The chassis of a small delivery vehicle has two parallel lower rails, 60 mm high, that carry the front wishbones. Ties must hold them apart and stop them from rolling inward.

- Neighbours, measured down from the rails' top face: the rails' flat inner faces stand 260 mm apart and begin 3.75 mm down. A 4 mm plate lies flush with the top between the rails, and two of the three ties carry its ends. An undertray lies 61 mm down.
- Load: on a speed hump the wishbones twist each rail with up to 200 N m, which bends the tie. Cornering adds 4 kN along it.
- It is joined permanently to the rails, in a jig, before the frame is coated.
- Spray and road salt from below.
- 300 a year.

Bending decides here, not thrust, so I want a closed section with some depth that can be welded all round.

I take 40 × 40 × 2 mm box section in S355, sawn square to 260 mm. Its modulus is 3.5 cm³, so 200 N m gives 57 MPa. The 4 kN on 297 mm² adds 13 MPa. Both together stay far under the 355 MPa yield, which leaves room for the welds.

Set directly under the plate, the tie reaches from 4 to 44 mm below the rails' top. Its whole end then lands on the flat of the rail, clear of the rounded corner, and 17 mm remain to the undertray. The 40 mm width gives the plate's end a broad seat. The plate leaves no room for a raised bead, so on the two ties under it the top seam is welded through the 2 mm wall and ground flush before the plate goes on.

There are no holes or mitres: a stop on the saw sets the only length that matters. The tie is powder coated with the finished frame.

The model, in build123d:

```python
"""Cross tie, drawn on end: z runs from one rail (0) to the other, y is up, and the origin is the middle of the section, 24 mm below the rails' top face."""

import math
from collections import defaultdict, namedtuple
from build123d import *

WHEELBASE = 1260
TRACK = 910
MID = WHEELBASE / 2
WHEEL_X = TRACK / 2
RIM_OFFSET = 35
STUD_CIRCLE = 100
WALL = 3
CROWN_Y0 = 130
CROWN_Z = 1526
CROWN_SLOPE = 0.08
CROWN_TILT = math.degrees(math.atan(CROWN_SLOPE))
CROWN_NORMAL = Vector(0, CROWN_SLOPE, 1).normalized()
LAMP_DEPTH = 75
CAMERA_EARS = (50, 40, 32)
CAMERA_ARM_L = 140
ARM_CORE_Z = 790
RAIL_X, RAIL_W, RAIL_H, LOW_Z, HIGH_Z = 150, 40, 60, 180, 590
DECK_Z = HIGH_Z + RAIL_H / 2 + RAIL_W
DECK_T = 3
NOSE_Y = -330
LINK_BEAM_Y = 940
END_BEAMS = (-420, 1620)
BEARERS = (-130, 130, MID, WHEELBASE - 130, WHEELBASE + 130)
TUBE = 30
POST_X = 480
SPUR_X = 330
POST_Y = BEARERS[1:4]
END_Y = (-275, WHEELBASE + 275)
BASE_Z = DECK_Z + DECK_T + TUBE / 2
TOP_Z = 1265
PLATE_T = 3
TAB_T = 4
POD_FOOT = Vector(CAMERA_EARS[0], POST_Y[0], TOP_Z + TUBE / 2)
FEELER_RAIL_L = 600
EYE = 40
CLEVIS_REACH = 27
PIVOT_X, PIVOT_SPAN, CASTER, UPPER_Z = RAIL_X + RAIL_W / 2 + CLEVIS_REACH, 150, 6, 355
LOWER_BALL, UPPER_BALL, TIE_BALL = (400, -CASTER, LOW_Z), (372, CASTER, UPPER_Z), (349, 108, 260)
BALL_SHANK = 27
APEX = 30
APEX_WELD = 48
LEG_W = 20
HUB_FLANGE = 474
HUB_X1 = 484
COTTER_X = 509
COTTER_D = 4
LINK_Y = LINK_BEAM_Y + RAIL_W / 2 + CLEVIS_REACH
PANHARD_X = (RAIL_X - RAIL_W / 2 - CLEVIS_REACH, -325)
RACK_Y = 100
RACK_Z = 260
INNER_BALL_X = 185
Tube = namedtuple("Tube", "w h wall length start end", defaults=(0, 0))


def leg_line(ball):
    """From a wishbone's eye to its apex block, in plan."""
    return Vector(PIVOT_X + EYE / 2, PIVOT_SPAN), Vector(ball[0] - APEX_WELD, APEX / 2)


def leg_tube(ball, height, wall):
    a, b = leg_line(ball)
    splay = math.degrees(math.atan2(a.Y - b.Y, b.X - a.X))
    return Tube(LEG_W, height, wall, (b - a).length, splay, splay - 90)


INNER_SPAN = 2 * RAIL_X - RAIL_W
TUBES = {
    "Lower rail": Tube(RAIL_W, RAIL_H, 2.5, LINK_BEAM_Y - RAIL_W / 2 - NOSE_Y),
    "Upper rail": Tube(RAIL_W, RAIL_H, 2.5, END_BEAMS[1] - END_BEAMS[0] + RAIL_W),
    "Upright": Tube(RAIL_W, RAIL_W, 2, HIGH_Z - LOW_Z - RAIL_H),
    "Cross tie": Tube(RAIL_W, RAIL_W, 2, INNER_SPAN),
    "Link beam": Tube(RAIL_W, RAIL_W, 3, 660),
    "Brace": Tube(TUBE, TUBE, 2, INNER_SPAN * math.sqrt(2), 45, 45),
    "Deck bearer": Tube(RAIL_W, RAIL_W, 2, 990),
    "End beam": Tube(RAIL_W, RAIL_W, 2, 680),
    "Bumper beam": Tube(RAIL_W, RAIL_W, 2, 710),  # between its bends
    "Tail beam": Tube(RAIL_W, RAIL_W, 2, FEELER_RAIL_L),  # between its bends
    "Bumper stub": Tube(TUBE, TUBE, 2, NOSE_Y - PLATE_T - END_BEAMS[0] - RAIL_W / 2),
    "Sill rail": Tube(TUBE, TUBE, 2, POST_Y[2] - POST_Y[0] + TUBE),
    "Cant rail": Tube(TUBE, TUBE, 2, 1380),
    "Cross rail": Tube(TUBE, TUBE, 2, 2 * POST_X - TUBE),
    "Arch rail": Tube(TUBE, TUBE, 2, 2 * POST_X - TUBE),
    "Spur rail": Tube(TUBE, TUBE, 2, POST_Y[0] - END_Y[0] - TUBE),
    "End rail": Tube(TUBE, TUBE, 2, 2 * SPUR_X + TUBE),
    "Waist rail": Tube(TUBE, TUBE, 2, 2 * SPUR_X - TUBE),
    "Side post": Tube(TUBE, TUBE, 2, TOP_Z - BASE_Z - TUBE),
    "End post": Tube(TUBE, TUBE, 2, TOP_Z - BASE_Z - TUBE),
    "Carrier stub": Tube(TUBE, TUBE, 2, ARM_CORE_Z - BASE_Z - 1.5 * TUBE),
    "Arm carrier": Tube(TUBE, TUBE, 2, 2 * POST_X),
    "Pod post": Tube(TUBE, TUBE, 2, (Vector(0, CROWN_Y0, CROWN_Z) - POD_FOOT).dot(CROWN_NORMAL) - WALL - TAB_T, CROWN_TILT),
    "Camera arm": Tube(25, 25, 2, CAMERA_ARM_L),
    "Lower leg": leg_tube(LOWER_BALL, APEX, 2.5),
    "Upper leg": leg_tube(UPPER_BALL, LEG_W, 2),
    "Trailing link": Tube(25, 25, 2, WHEELBASE - LINK_Y - EYE),
    "Lower link": Tube(25, 25, 2, WHEELBASE - LINK_Y - EYE),
    "Lateral rod": Tube(25, 25, 2, PANHARD_X[0] - PANHARD_X[1] - EYE),
}
BRACKET_HOLE = 15
CLINCH_HOLE = 6.4
Bore = namedtuple("Bore", "at way d depth tapped")
HOLES = defaultdict(list)  # by piece; the cross tie has none


def screw_holes(piece):
    if HOLES[piece]:
        add([Solid.make_cylinder(h.d / 2, h.depth, Plane(h.at, z_dir=h.way)) for h in HOLES[piece]], mode=Mode.SUBTRACT)


HOLES["Lamp bezel"].append(Bore((0, 0, -LAMP_DEPTH), (0, 0, -1), 32, WALL, False))
HOLES["Panel bracket"].append(Bore((0, 0, BRACKET_HOLE), (-1, 0, 0), CLINCH_HOLE, 2, False))
HOLES["Spindle"].append(Bore((8, 0, COTTER_X), (-1, 0, 0), COTTER_D, 16, False))
DISC_FACE = WHEEL_X + RIM_OFFSET
STUDS = [tuple(Vector(STUD_CIRCLE / 2, 0).rotate(Axis.Z, 45 + 90 * k))[:2] for k in range(4)]
HOLES["Hub"] += [Bore((x, y, HUB_X1), (0, 0, -1), 12, HUB_X1 - HUB_FLANGE, False) for x, y in STUDS]
HOLES["Brake disc"] += [Bore((x, y, DISC_FACE), (0, 0, -1), 12.5, DISC_FACE - HUB_X1, False) for x, y in STUDS]
TIE_LINE = Vector(TIE_BALL) - Vector(INNER_BALL_X, RACK_Y, RACK_Z)
TIE_ROD_L = TIE_LINE.length - 2 * BALL_SHANK
HOLES["Tie rod"] += [Bore((0, 0, z), (0, 0, way), d, 28, True) for z, way, d in ((0, 1, 12), (TIE_ROD_L, -1, 16))]  # turning the rod on its outer joint sets the toe
piece = "Cross tie"

w, h, wall, length, start, end = TUBES[piece]
with BuildPart() as part:
    with BuildSketch(Plane.XY.offset(-w)):
        RectangleRounded(w, h, 1.5 * wall)
        RectangleRounded(w - 2 * wall, h - 2 * wall, 0.5 * wall, mode=Mode.SUBTRACT)
    extrude(amount=length + 2 * w)
    split(bisect_by=Plane((0, 0, 0), z_dir=(-math.tan(math.radians(start)), 0, 1)), keep=Keep.TOP)
    split(bisect_by=Plane((0, 0, length), z_dir=(-math.tan(math.radians(end)), 0, 1)), keep=Keep.BOTTOM)
    screw_holes(piece)

result = part.part
```
